- One per robot, 150 a year. It ties the two cheeks of a wrist together and holds the motor that rolls the gripper.
- Datum: the wrist's pitch axis, z along the hand, x across it.
- Cheeks: inner faces at x = ±33, reaching to z = 50, with holes for M4 countersunk screws at z = 42, y = ±15.
- Behind: a fixed drum of 33 mm radius about the pitch axis.
- Motor: 40 mm across, from z = 40 to 64, four M3 threads on 28 mm in its back. A 3 mm lead leaves its side at z = 56, toward +x.
- Ahead: the gripper, with its screw heads and its lead, turns from z = 64.5 on.
- Torque: up to 6 N m in pitch, through one cheek, and 3 N m in roll.
- It must be light. Dusty surroundings.

The piece is a bridge between the cheeks and a cup for the motor, so I mill both from one 6061 block in two set-ups and then drill the sides. The bridge is 66 × 46 mm and runs from z = 35 to 50, which keeps 2 mm from the drum. Beyond the cheeks only a 45 mm round cup remains, with a 2.4 mm wall, because nothing but the motor needs holding there. It ends at z = 64, level with the motor's front and just short of what turns.

The motor drops into a 40.2 mm bore against a 5 mm floor, and four screws through the floor hold it. They must be M3 button heads: two of them sit at y = 0, right over the drum, where a 1.65 mm head leaves 0.35 mm of the 2 mm gap and a 3 mm cap head would strike. The cheeks' M4 threads are 9 mm deep, in solid metal beside the bore. If one cheek carries all 6 N m, its two screws, 30 mm apart, see 200 N each.

The motor goes in with its lead attached, so a 3.5 mm slot runs from the mouth down to a 6 mm hole at z = 56, where a grommet can hold the lead.

The model, in CadQuery:

```python
"""Wrist neck."""

import cadquery as cq

PITCH = {2: 0.4, 2.5: 0.45, 3: 0.5, 4: 0.7, 5: 0.8, 6: 1.0}  # metric coarse threads
CLEAR = {2.5: 2.9, 3: 3.4, 4: 4.5, 5: 5.5, 6: 6.6}  # clearance holes
LEAD_HOLE = 6
CHEEK_GAP = 66
CHEEK_L = 50
LEAD_SLOT = 3.5
NECK_FROM, NECK_TO, NECK_D, NECK_FLOOR, NECK_SCREW_X, NECK_SCREW_Y, NECK_LEAD_X = 35, 64, 46, 5, 42, 15, 56
SERVO_D = 40
SERVO_PCD = 28


def tapped(points, d, depth, plane):
    """Blind threads down from a plane, over a core hole that is drilled two pitches deeper."""
    threads = cq.Workplane(plane).pushPoints(points).circle(d / 2).extrude(-depth)
    cores = cq.Workplane(plane).pushPoints(points).circle((d - PITCH[d]) / 2).extrude(-(depth + 2 * PITCH[d]))
    return threads.union(cores)


NECK_HOLES = [(NECK_SCREW_X, -NECK_SCREW_Y), (NECK_SCREW_X, NECK_SCREW_Y)]

neck = (
    cq.Workplane("XY", origin=(0, 0, NECK_FROM))
    .rect(CHEEK_GAP, NECK_D)
    .extrude(CHEEK_L - NECK_FROM)
    .edges("|Z")
    .fillet(3)
    .faces(">Z")
    .workplane(origin=(0, 0, CHEEK_L))
    .circle(NECK_D / 2 - 0.5)
    .extrude(NECK_TO - CHEEK_L)
    .faces(">Z")
    .workplane(origin=(0, 0, NECK_TO))
    .hole(SERVO_D + 0.2, NECK_TO - NECK_FROM - NECK_FLOOR)
    .polarArray(SERVO_PCD / 2, 0, 360, 4)
    .hole(CLEAR[3])
)

screws = tapped([(y, x) for x, y in NECK_HOLES], 4, 9, cq.Plane.named("YZ", origin=(CHEEK_GAP / 2, 0, 0)))
neck = neck.cut(screws).cut(screws.mirror("YZ"))

lead_hole = cq.Workplane("YZ", origin=(NECK_D / 2, 0, NECK_LEAD_X)).circle(LEAD_HOLE / 2).extrude(-5)
lead_slot = (
    cq.Workplane("XY", origin=(0, 0, NECK_LEAD_X))
    .center((SERVO_D + NECK_D) / 4, 0)
    .slot2D((NECK_D - SERVO_D) / 2 + 2 * LEAD_SLOT, LEAD_SLOT)
    .extrude(NECK_TO - NECK_LEAD_X)
)
neck = neck.cut(lead_hole).cut(lead_slot)

result = neck
```
